A small claw crane's trolley hangs its mechanism on this piece, 3,000 a year; a snagged claw puts 178 N on the pulley, 7.5 mm in front of the sheet. From midway between two shafts at (±21, 0), z toward the claw, it takes their 8 mm bushes; behind it, gearmotors, their boxes 32 wide up to z 32.5 and the motors narrower beyond (M3, x ±12 and ±30, z −9 and 24); 3 mm tails of pulley stud (3.25, 2.5), arm pivot (0, 19.5), arm stops (21, 22; 3, 34) and string guard (3.25, −7.5); a spring tip (−7.1, 22.9); M3 guide bracket (−12 and 7, 58.3); and M2 switches (−31.3 and −21.8, 58.6; −29.3 and −19.8, 36.9), keeper (−14.5 and −8.5, 10) and terminal block (23.5, 58.5). Two covers, the inner one 75.8 mm wide inside and the outer one lapped over it, screw on from both sides, M3, 9.5 mm behind the front face at z 39.5 and 60.5, and the wires of the switches and the terminal block cross the far edge.

One sheet holds every fixed axis, so the shafts, pulleys and switches keep their places whatever the covers do. I use 1.5 mm stainless 430, laser-cut and bent twice. Bush seats, stud holes and threads are made in a jig after bending.

The pulley stud presses on its hole with 178 / (3 × 1.5) = 40 MPa on average. It also tips, with 178 × (7.5 + 0.75) = 1,469 N mm about the middle of the sheet, and its 6 mm shoulder bends the sheet round it to about 3 × 1,469 / (π × 3 × 1.5²) = 208 MPa. That is the greater stress, and just over the 205 MPa that 430 bears at least before it yields, so a snag can leave the pulley leaning. The stud must get an 8 mm shoulder, which brings this down to 3 × 1,469 / (π × 4 × 1.5²) = 156 MPa. M2 screws get 3.75 threads in the sheet; the M3 screws of guide bracket and covers get clinch nuts, and those of the gearmotors pass through 3.4 mm holes.

The two side flanges fill the inner cover's 75.8 mm width and carry the nuts for both covers. They can't run the full height: the gearboxes reach x ±37, and the flanges are 72.8 mm apart inside. They start at z 33.5, 1 mm past the gearboxes, and below that the plate narrows to 69.8 mm. Two notches, 22 mm wide and 5 mm deep, let the wires of the switches and the terminal block cross the far edge.

CAD program (CadQuery, mm):

```python
"""Main plate. The shafts are at z = 54.5 here, so take 54.5 off for the brief's z; the front face is y = 2.5."""

import math
import cadquery as cq

PLATE = 1.5
CLEAR_M3 = 3.4
CLINCH_D = 4.2
BOX_NOSE = 13.5
BOX_HOLES = [(x, y) for x in (-9, 24) for y in (-9, 9)]
SWITCH_PITCH = 9.5
LEVER_HINGE = (8, 8)
LEVER_STRIP = (0.3, 4)
LONG_LEVER = 28
LEVER_SET = 3
AXLE_X, TROLLEY_AXLE_Z = 21, 54.5
MAIN_BACK, MAIN_TOP, MAIN_HALF = 1, 126, 37.9
MAIN_FACE = MAIN_BACK + PLATE
MAIN_FOOT = TROLLEY_AXLE_Z - BOX_NOSE
FLANGE_FOOT, WIRE_NOTCH = 88, (21, 22, 5)
BRONZE_OD = 8
LAP_Y = -12
COVER_SCREW_Y, COVER_SCREWS_Z = -7, (94, 115)
KEEPER_Z = 61
KEEPER_H = 7
KEEPER_SCREWS_X = (-14.5, -8.5)
STRING_D = 1.5
STRING_X = -2.5
PULLEY_D = 14
PULLEY_ROOT = 10
PULLEY_PITCH = (PULLEY_ROOT + STRING_D) / 2
FIXED_PULLEY = (STRING_X + PULLEY_PITCH, 57)
STUD_TAIL = 3
ARM_PIVOT = (0, 74)
ARM_ANGLE = 26
ARM_SWING = 24
ARM_END_R = 4.5
ARM_TAIL = (-18, 5.5)
ARM_TAIL_R = 3
STOP_PINS_AT = (20, 13)
PIN_D = 5
GUARD_GAP = 0.5
SPRING_WIRE = 0.5
SPRING_R = 3.6
SPRING_LEG = 7
SPRING_HOLE = 1.2
GUIDE_COLLAR = (7.5, 2.5)
YOKE_Z = 106
YOKE_H = 13.5
YOKE_SCREW_X = 9.5
TERMINAL_AT = (23.5, 113)
UP_SWITCH_X, DOWN_SWITCH_X = -26.5, -24.5


def polar(radius, angle, centre=(0, 0)):
    return (centre[0] + radius * math.cos(math.radians(angle)), centre[1] + radius * math.sin(math.radians(angle)))


def discs(plane, diameter, places):
    """Circles on a plane, for holes."""
    return cq.Workplane(plane).pushPoints(places).circle(diameter / 2)


def set_height(reach):
    """How far a switch's lever, as set, stands from the line of its screws, at some reach from its hinge."""
    return LEVER_HINGE[1] + LEVER_STRIP[0] / 2 + reach * math.sin(math.radians(LEVER_SET))


TAIL_X, TAIL_TOP = ARM_PIVOT[0] + ARM_TAIL[0], ARM_PIVOT[1] + ARM_TAIL[1] + ARM_TAIL_R
UP_SEAT = (UP_SWITCH_X, YOKE_Z - GUIDE_COLLAR[1] + set_height(LONG_LEVER))
DOWN_SEAT = (DOWN_SWITCH_X, TAIL_TOP + set_height(TAIL_X - DOWN_SWITCH_X + LEVER_HINGE[0]))
STOP_PINS = [
    polar(ARM_END_R + PIN_D / 2, angle + side * 90, polar(reach, angle, ARM_PIVOT))
    for reach, angle, side in zip(STOP_PINS_AT, (ARM_ANGLE, ARM_ANGLE + ARM_SWING), (-1, 1))
]
GUARD_PIN = (FIXED_PULLEY[0], FIXED_PULLEY[1] - (PULLEY_D + PIN_D) / 2 - GUARD_GAP)
YOKE_SCREWS = [(STRING_X + side * YOKE_SCREW_X, YOKE_Z + YOKE_H / 2) for side in (-1, 1)]
KEEPER_SCREWS = [(x, KEEPER_Z + KEEPER_H / 2) for x in KEEPER_SCREWS_X]
SPRING_REACH, SPRING_SPREAD = math.hypot(SPRING_R, SPRING_LEG), math.degrees(math.atan2(SPRING_LEG, SPRING_R))
SPRING_TURN = ARM_ANGLE + SPRING_SPREAD
SPRING_SLACK = math.degrees((SPRING_HOLE - SPRING_WIRE) / 2 / SPRING_REACH)  # each tip bears on one side of its hole


def switch_screws(switch):
    return [(switch[0] + side * SWITCH_PITCH / 2, switch[1]) for side in (-1, 1)]


def motor_screws(shaft):
    return [(shaft[0] + y, shaft[1] + x) for x, y in BOX_HOLES]


notch_x, notch_w, notch_h = WIRE_NOTCH
shafts = [(way * AXLE_X, TROLLEY_AXLE_Z) for way in (-1, 1)]
tapped_m2 = [*switch_screws(UP_SEAT), *switch_screws(DOWN_SEAT), *KEEPER_SCREWS, TERMINAL_AT]
spring_hole = polar(SPRING_REACH, SPRING_TURN + SPRING_SPREAD + SPRING_SLACK, ARM_PIVOT)

inside = MAIN_HALF - PLATE
plate = (
    cq.Workplane("XY", origin=(0, 0, FLANGE_FOOT))
    .polyline([
        (-MAIN_HALF, LAP_Y), (-MAIN_HALF, MAIN_FACE), (MAIN_HALF, MAIN_FACE), (MAIN_HALF, LAP_Y),
        (inside, LAP_Y), (inside, MAIN_BACK), (-inside, MAIN_BACK), (-inside, LAP_Y),
    ])
    .close()
    .extrude(MAIN_TOP - FLANGE_FOOT)
    .edges("|Z and >>Y[-2]").fillet(PLATE)
    .edges("|Z and >Y").fillet(2 * PLATE)
    .edges("|X and <Y").fillet(2)
)

half = MAIN_HALF - 2 * PLATE
lower = (
    cq.Workplane("XZ", origin=(0, MAIN_BACK, (MAIN_FOOT + FLANGE_FOOT) / 2))
    .rect(2 * half, FLANGE_FOOT - MAIN_FOOT)
    .extrude(-PLATE)
    .edges("|Y and <Z").fillet(3)
)
plate = plate.union(lower)

notches = (
    cq.Workplane("XZ")
    .pushPoints([(-notch_x, MAIN_TOP), (notch_x, MAIN_TOP)])
    .rect(notch_w, 2 * notch_h)
    .extrude(-MAIN_FACE)
    .edges("|Y").fillet(2)
)
plate = plate.cut(notches)

for diameter, places in (
    (BRONZE_OD, shafts),
    (CLEAR_M3, [screw for shaft in shafts for screw in motor_screws(shaft)]),
    (STUD_TAIL, [FIXED_PULLEY, ARM_PIVOT, *STOP_PINS, GUARD_PIN]),
    (CLINCH_D, YOKE_SCREWS),
    (2, tapped_m2),
    (SPRING_HOLE, [spring_hole]),
):
    plate = plate.cut(discs("XZ", diameter, places).extrude(-MAIN_FACE))

cover_screws = [(COVER_SCREW_Y, z) for z in COVER_SCREWS_Z]
plate = plate.cut(discs("YZ", CLINCH_D, cover_screws).extrude(MAIN_HALF, both=True))

result = plate
```
